A shear's two cast legs are held apart and together by a pair of rods near the floor. Each rod runs between flat seats that face each other 1,466 mm apart, 26 mm across, with a 17 mm hole through 22 mm of metal behind each; outside goes a 3 mm washer and an M16 nut 14.8 mm high. Operators rest a foot on the rod, 400 N at mid-length.

The foot decides the diameter. With the ends taken as free to tilt, the moment is 400 × 1,466 / 4 = 146,600 Nmm. A plain 16 mm rod would see 365 MPa and stay bent in mild steel. At 22 mm the stress is 146,600 / 1,045 = 140 MPa, which S235 carries.

Turning both ends down to M16 leaves a shoulder at each end. The shoulders set the legs 1,466 mm apart, so the fitter only tightens the nuts and measures nothing. The 22 mm shoulder fits inside the 26 mm seat.

Each threaded end is 43 mm long: 22 mm of leg, 3 mm of washer and 14.8 mm of nut leave about 3 mm showing. The ends are alike, so the rod fits either way round. A 1 mm chamfer starts the nut.

CAD program (build123d, mm):

```python
"""Tie rod."""

from build123d import *

TABLE_L = 1520
LEG_X = 3
LEG_WEB = 26
ROD_D = 22
ROD_END = 43
SPOT = 2
ROD_L = TABLE_L - 2 * (LEG_X + LEG_WEB - SPOT)


def rounded(corners):
    """A face through corners (u, v) or (u, v, radius)."""
    with BuildSketch() as sketch:
        with BuildLine():
            Polyline([c[:2] for c in corners], close=True)
        make_face()
        for c in corners:
            if len(c) > 2:
                fillet(sketch.vertices().sort_by_distance((*c[:2], 0))[0], c[2])
    face = sketch.face()
    return face if face.normal_at().Z > 0 else -face


ROD_PROFILE = [(7, -ROD_END), (8, 1 - ROD_END), (8, 0), (ROD_D / 2, 0)]
ROD_PROFILE += [(r, ROD_L - z) for r, z in reversed(ROD_PROFILE)]
profile = ROD_PROFILE

with BuildPart() as part:
    with BuildSketch(Plane.XZ):
        add(rounded([(0, profile[0][1]), *profile, (0, profile[-1][1])]))
    revolve()

result = part.part
```
